This plate is the lower face of the box that holds a quadcopter's four arms, which leave the centre at 45 degrees to its long axis; 1,000 are needed a year. On each arm, at 72 and 140 mm from the centre, it takes M4 bolts from above 27 mm either side of the arm's axis and 4 mm locating pips, 1.8 mm long, 9 mm either side; eight M4 leg screws come from below at (±88, ±51) and (±88, ±89) mm, and no spanner reaches any of them once the body is closed. Full thrust pulls it outward with 2.4 kN along every arm, a 110 mm square circuit board with 26 mm corner cuts must pass through its middle, and the body's walls stand 158 mm out along the arms and 119 mm at the middle of the sides, from where they flare outward by 13 degrees towards the arms.

The arms' pull lies in the plate's own plane, so flat sheet is enough: 2 mm 5052-H32, laser-cut and anodised. The outline is a 188 mm square crossed by two 78 mm wide bars that reach 150 mm along the arms. That leaves 10 mm from the outer bolts' centres to the edge.

The opening is 114 mm square with 27 mm corner cuts, so the board passes with 2 mm to spare on each side. This leaves sides 37 mm wide. Two of them share each arm's pull, 1.7 kN apiece, which is 1,700 / 66 = 26 MPa of direct stress beside the inner bolts' holes.

As no spanner reaches the screws, all 24 end in M4 clinch nuts, in 5.4 mm holes. These are drilled after cutting, since the nuts need a true hole. The pips get 4.2 mm holes, and being shorter than the sheet is thick they don't stand proud.

CAD program (CadQuery, mm):

```python
"""Lower deck. With the deck and the clamps it makes the box that carries the arms."""

import math
import cadquery as cq

ARM_Z = 520
ARMS = {"front left": -45, "rear left": 45, "rear right": 135, "front right": 225}
BODY_BOTTOM_Z = -44
CLAMP_R = (72, 140)
CLAMP_BOLT_Y = 27
CLAMP_BOLTS = [(r, s * CLAMP_BOLT_Y) for r in CLAMP_R for s in (-1, 1)]
CLAMP_PIPS = [(r, s * 9) for r in CLAMP_R for s in (-1, 1)]
PIP_HOLE = 4.2
DECK_T = 2
LOWER_DECK_WAIST = 94
LOWER_DECK_ARM = (150, 39)
HATCH_HALF, HATCH_CORNER = 57, 27  # the arms' plugs and the distribution board come out through it
DECK_NUT_HOLE = 5.4
SKID_X = 300
SKID_Z = 14
LEG_Y = 70
LEG_LEAN = 21.5
LEAN_SIN, LEAN_COS = math.sin(math.radians(LEG_LEAN)), math.cos(math.radians(LEG_LEAN))
LEG_TOP = (ARM_Z + BODY_BOTTOM_Z - SKID_Z) / LEAN_COS
LEG_TOP_X = SKID_X - LEG_TOP * LEAN_SIN
SOCKET_SCREW_X = 19
SOCKET_HEEL = 30


def holes(places, d):
    return cq.Workplane("XY").pushPoints(places).circle(d / 2).extrude(DECK_T)


def spun(point, angle):
    x, y = point
    c, s = math.cos(math.radians(angle)), math.sin(math.radians(angle))
    return (x * c - y * s, x * s + y * c)


LEG_SCREWS = [(i * LEG_TOP_X, j * LEG_Y + k * SOCKET_SCREW_X) for i in (1, -1) for j in (-i, i) for k in (-1, 1)]
HEEL_SCREWS = [(x - math.copysign(SOCKET_HEEL, x), y) for x, y in LEG_SCREWS]
DECK_BOLTS = [spun(p, a) for a in ARMS.values() for p in CLAMP_BOLTS]
DECK_PIPS = [spun(p, a) for a in ARMS.values() for p in CLAMP_PIPS]


def hatch():
    return (
        cq.Workplane("XY")
        .rect(2 * HATCH_HALF, 2 * HATCH_HALF)
        .extrude(DECK_T)
        .edges("|Z")
        .chamfer(HATCH_CORNER)
        .edges("|Z")
        .fillet(5)
    )


reach, half = LOWER_DECK_ARM
deck = cq.Workplane("XY").rect(2 * LOWER_DECK_WAIST, 2 * LOWER_DECK_WAIST).extrude(DECK_T)
for a in (45, -45):
    arm = cq.Workplane("XY").rect(2 * reach, 2 * half).extrude(DECK_T)
    deck = deck.union(arm.rotate((0, 0, 0), (0, 0, 1), a))

deck = (
    deck.edges("|Z")
    .fillet(8)
    .cut(hatch())
    .cut(holes(DECK_BOLTS + HEEL_SCREWS, DECK_NUT_HOLE))
    .cut(holes(DECK_PIPS, PIP_HOLE))
)

result = deck
```
